The drone's centre frame is two flat plates, 48 mm apart, and its open edge has to be closed against spray and dust. This part closes half of the tail edge, from the middle to one corner; 300 a year, one for each side.

Datum: the middle of the tail edge. The edge is straight and runs 87 mm to the corner, where the frame turns by 30° and a neighbouring panel with inward flanges begins. Both plates have 3.4 mm holes at 24 and 69 mm from the middle, 9 mm in from the edge. Screws come from outside the plates, and no spanner reaches inside once the frame is shut. The first 20 mm inside the edge are free. It carries no flight load worth counting, but must stand washing and pesticide.

The part needs a closed face, something for screws to bite on behind both plates, and a way round the corner. A channel does all three: 1.5 mm 5052-H32, laser-cut and bent, 48 mm high to fill the gap, with 14 mm flanges.

It is 85 mm long, so it stops short of both the middle and the corner, by 0.5 and 1.5 mm. That leaves a 1 mm slit between the two halves and one of about 2 mm at each corner, all 48 mm high, and bare slits let spray in. So each is filled from outside with a bead of neutral-cure silicone, from plate to plate, once the panels are screwed down. To take a panel off, the beads at its ends are cut, and they are laid afresh afterwards. Each flange has two 4.2 mm holes for self-clinching M3 nuts, 8 mm behind the face. With the face set 1 mm inside the plates' edge, they meet the plates' holes. The nuts stay put without a spanner.

The flange corners are cut off 10 x 10 mm. At a 30° corner, square flanges would run into the neighbour's.

Top and bottom flanges have the same holes, so the panel turned over fits the other side, and one drawing serves all 300. Paint protects it from the spray.

The part in build123d (millimetres):

```python
"""Tail panel. The origin is the middle of its outer face, 43 mm from the middle of the tail edge and 1 mm inside it; x runs toward the corner, y into the frame."""

from collections import namedtuple
from build123d import *

BAY_H = 48
BAY = BAY_H / 2
BAND_T = 1.5
BAND_R = 1.5
BAND_FLANGE = 14
BAND_SCREW_IN = 8
BAND_MITRE = 10
NOSE_PANEL_L = 171
TAIL_PANEL_L = 85  # the slits left at both ends are filled with silicone at assembly
NOSE_PANEL_SCREWS = (-69, -24, 24, 69)
CLINCH_HOLE = 4.2  # for a self-clinching nut M3
VENT_SLOT = (3, 26)
Z = Vector(0, 0, 1)
Bore = namedtuple("Bore", "at along d depth blind pitch ream", defaults=(False, 0, False))


def drill(holes):
    """Cuts the holes into the piece that is being built; a blind thread has three pitches of core hole under it."""
    cutters = []
    for h in holes:
        mouth = Plane(h.at, z_dir=h.along)
        cutters.append(Solid.make_cylinder(h.d / 2, h.depth, mouth))
        if h.blind and h.pitch:
            cutters[-1] += Solid.make_cylinder((h.d - h.pitch) / 2, h.depth + 3 * h.pitch, mouth)
    add(cutters, mode=Mode.SUBTRACT)


def outline(corners):
    """A face from its corners (x, y) or (x, y, radius)."""
    with BuildSketch() as sketch:
        Polygon(*[c[:2] for c in corners], align=None)
        for x, y, radius in (c for c in corners if len(c) == 3 and c[2]):
            fillet(sketch.vertices().sort_by_distance((x, y, 0))[0], radius)
    return sketch.face()


def strip(corners, t, r):
    """The section of a bent sheet, from the corners of its right-hand face; r is the inside radius."""
    points = [Vector(c) for c in corners]
    ways = [(b - a).normalized() for a, b in zip(points, points[1:])]
    right, left = [], []
    for p, a, b in zip(points, ways[:1] + ways, ways + ways[-1:]):
        q, turn = p + Z.cross(a + b) * (t / (1 + a.dot(b))), a.cross(b).Z
        radii = (0, 0) if abs(turn) < 1e-6 else (r + t, r) if turn > 0 else (r, r + t)
        right.append((p.X, p.Y, radii[0]))
        left.append((q.X, q.Y, radii[1]))
    return outline(right + left[::-1])


TAIL_MIDDLE = (NOSE_PANEL_L - TAIL_PANEL_L) / 2  # from the middle of the tail edge to the panel's middle
BAND_SECTION = [(BAND_FLANGE, BAY), (0, BAY), (0, -BAY), (BAND_FLANGE, -BAY)]


def band_holes(lower, upper):
    return [Bore((x, BAND_SCREW_IN, s * BAY), -s * Z, CLINCH_HOLE, BAND_T) for s, xs in ((-1, lower), (1, upper)) for x in xs]


TAIL_PANEL_SCREWS = [x - TAIL_MIDDLE for x in NOSE_PANEL_SCREWS if x > 0]
TAIL_PANEL_HOLES = band_holes(TAIL_PANEL_SCREWS, TAIL_PANEL_SCREWS)
length = TAIL_PANEL_L
holes = TAIL_PANEL_HOLES
vents = ()

with BuildPart() as panel:
    extrude(Plane.YZ * strip(BAND_SECTION, BAND_T, BAND_R), length / 2, both=True)
    for s in (-1, 1):
        mitre = [(s * length / 2, BAND_FLANGE - BAND_MITRE), (s * length / 2, BAND_FLANGE), (s * (length / 2 - BAND_MITRE), BAND_FLANGE)]
        extrude(outline(mitre), BAY, both=True, mode=Mode.SUBTRACT)
    if vents:
        with BuildSketch(Plane.XZ):
            with Locations(*[(x, 0) for x in vents]):
                SlotOverall(VENT_SLOT[1], VENT_SLOT[0], rotation=90)
        extrude(amount=-BAND_T, mode=Mode.SUBTRACT)
    drill(holes)

result = panel.part
```
